- Hand knob that drives a lid screw through a ball clutch, up to 0.5 N m.
- Datum: top of the clutch disc, 42 mm across and 2 thick, keyed to the screw.
- Three 5 mm balls rest in the disc on a 17 mm radius, centres 1.36 up, and rise 1.14 when the clutch slips. Each is pushed by a spring, 4.4 mm outside, 0.45 N/mm, free length 20.5, which must give 3.9 N at rest. It touches the ball 1.7 above its centre.
- A cover plate, 56.5 mm across, closes the clutch from below, its top face 2 down; three 2.9 mm screws on a 24.5 mm radius.
- A release pin must slide in the knob but turn with it: stem 3 mm, blade 8 x 3.2 x 9. Its rest position is 5.9 up, just above the screw's end at 5.4.
- Sits in a round well in the lid, 66 mm across.
- Turned with gloves; 3,000 a year.

Each spring must give 3.9 N, so it is squeezed by 8.7 mm to 11.8 mm. This puts the knob's ceiling 14.9 mm above the disc, which also fits the pin: its 9 mm blade, 5.9 mm up, stops against the same ceiling.

All the inner features hang from that ceiling in one direction, so the knob is injection moulded without slides. It is ABS, which takes chrome plating well.

Three pockets of 5.25 mm guide springs and balls to 0.3 mm above the disc. At 0.5 N m each ball pushes sideways with 0.5 / (3 x 0.017) = 10 N, and the 8.6 mm pocket walls carry it. Three ribbed bosses take the cover plate's screws. A flat-sided guide keeps the blade turning with the knob.

The outside is 64 mm, for about 1 mm of clearance in the well, with 12 flutes for gloved fingers. They are only 1.5 mm deep, which leaves about 1.7 mm of wall behind them.

The part in OpenSCAD (millimetres):

```openscad
// Knob. Its lower edge is z = 0, 6.6 below the top of the clutch disc, and its top is up.
// KNOB_Z (lower edge), KNOB_TOP, KNOB_CEILING, DISC_Z (underside of the disc) and SCREW_TOP
// are heights above the bench on which the machine stands.

$fn = 96;

WALL = 2.5;
DRAFT = 1;
GAP = 0.3;
BOSS = 6.4;
PILOT = 2.3;
KNOB_D = 64;
KNOB_Z = 239;
KNOB_TOP = 263;
FLUTES = 12;
FLUTE_D = 11;
FLUTE_DEPTH = 1.5;
STEM_D = 3;
BLADE = [8, 3.2];
DISC_Z = 243.6;
DISC_T = 2;
DETENT_R = 17;
BALLS = 3;
BALL_D = 5;
KNOB_SCREW_R = 24.5;
SCREW_TOP = 251;
KNOB_CEILING = KNOB_TOP - WALL;
BLADE_SLOT = BLADE[1] + GAP;

h = KNOB_TOP - KNOB_Z;
ceiling = KNOB_CEILING - KNOB_Z;
pocket_drop = DISC_Z + DISC_T + GAP - KNOB_CEILING;
screw_drop = DISC_Z - KNOB_CEILING;
rim_r = 1;
eps = 0.01;

// A drafted boss or core pin, d across at its root on z = 0; a negative h hangs it.
// The root sinks eps past z = 0.
module peg(d, h, draft = 0.5) {
    rotate([h < 0 ? 180 : 0, 0, 0])
        translate([0, 0, -eps])
            cylinder(h = abs(h) + eps, r1 = d / 2, r2 = d / 2 - abs(h) * tan(draft));
}

// A block with its root on z = 0; a negative h hangs it.
// The root sinks eps past z = 0.
module slab(length, width, h, r = 0, draft = 0) {
    inset = abs(h) * tan(draft);
    rotate([h < 0 ? 180 : 0, 0, 0])
        translate([0, 0, -eps])
            if (r > 0)
                hull()
                    for (x = [-1, 1], y = [-1, 1])
                        translate([x * (length / 2 - r), y * (width / 2 - r), 0])
                            cylinder(h = abs(h) + eps, r1 = r, r2 = r - inset);
            else
                linear_extrude(height = abs(h) + eps,
                               scale = [1 - 2 * inset / length, 1 - 2 * inset / width])
                    square([length, width], center = true);
}

module polar(r, count, start = 0) {
    for (i = [0 : count - 1])
        rotate([0, 0, start + i * 360 / count])
            translate([r, 0, 0])
                children();
}

// The drafted outside, with its top rim rounded.
module knob_body() {
    rim_x = KNOB_D / 2 - (h - rim_r) * tan(DRAFT) - rim_r / cos(DRAFT);
    steps = 10;
    rotate_extrude($fn = 192)
        polygon(concat(
            [[0, 0], [KNOB_D / 2, 0]],
            [for (i = [0 : steps])
                let (a = DRAFT + (90 - DRAFT) * i / steps)
                [rim_x + rim_r * cos(a), h - rim_r + rim_r * sin(a)]],
            [[0, h]]
        ));
}

module knob_room() {
    peg(KNOB_D - 6.5, ceiling, DRAFT, $fn = 192);
}

module knob() {
    difference() {
        union() {
            difference() {
                knob_body();
                translate([0, 0, h])
                    polar((KNOB_D + FLUTE_D) / 2 - FLUTE_DEPTH - h * tan(DRAFT), FLUTES, 180 / FLUTES)
                        peg(FLUTE_D, -h - eps, DRAFT);
                knob_room();
            }
            // pockets, bosses and the blade's guide
            translate([0, 0, ceiling]) {
                polar(DETENT_R, BALLS)
                    peg(BALL_D + 3.6, pocket_drop);
                polar(KNOB_SCREW_R, BALLS, 180 / BALLS)
                    peg(BOSS, screw_drop);
                polar(KNOB_SCREW_R + BOSS / 2 + 0.3, BALLS, 180 / BALLS)
                    slab(2.6, 1.8, screw_drop, draft = 0.5);
                slab(BLADE[0] + 3.8, BLADE_SLOT + 3.4, SCREW_TOP + GAP - KNOB_CEILING, 1.5, 0.5);
            }
        }
        // bores of the pockets and bosses, and the blade's slot
        translate([0, 0, ceiling + pocket_drop])
            polar(DETENT_R, BALLS)
                peg(BALL_D + 0.25, -pocket_drop);
        translate([0, 0, ceiling + screw_drop])
            polar(KNOB_SCREW_R, BALLS, 180 / BALLS)
                peg(PILOT, -screw_drop);
        translate([0, 0, SCREW_TOP - KNOB_Z])
            slab(BLADE[0] + 0.5, BLADE_SLOT + 0.15, KNOB_CEILING - SCREW_TOP, draft = 0.5);
        // stem hole
        translate([0, 0, -eps])
            cylinder(h = h + 2 * eps, r = STEM_D / 2 + 0.1);
    }
}

knob();
```
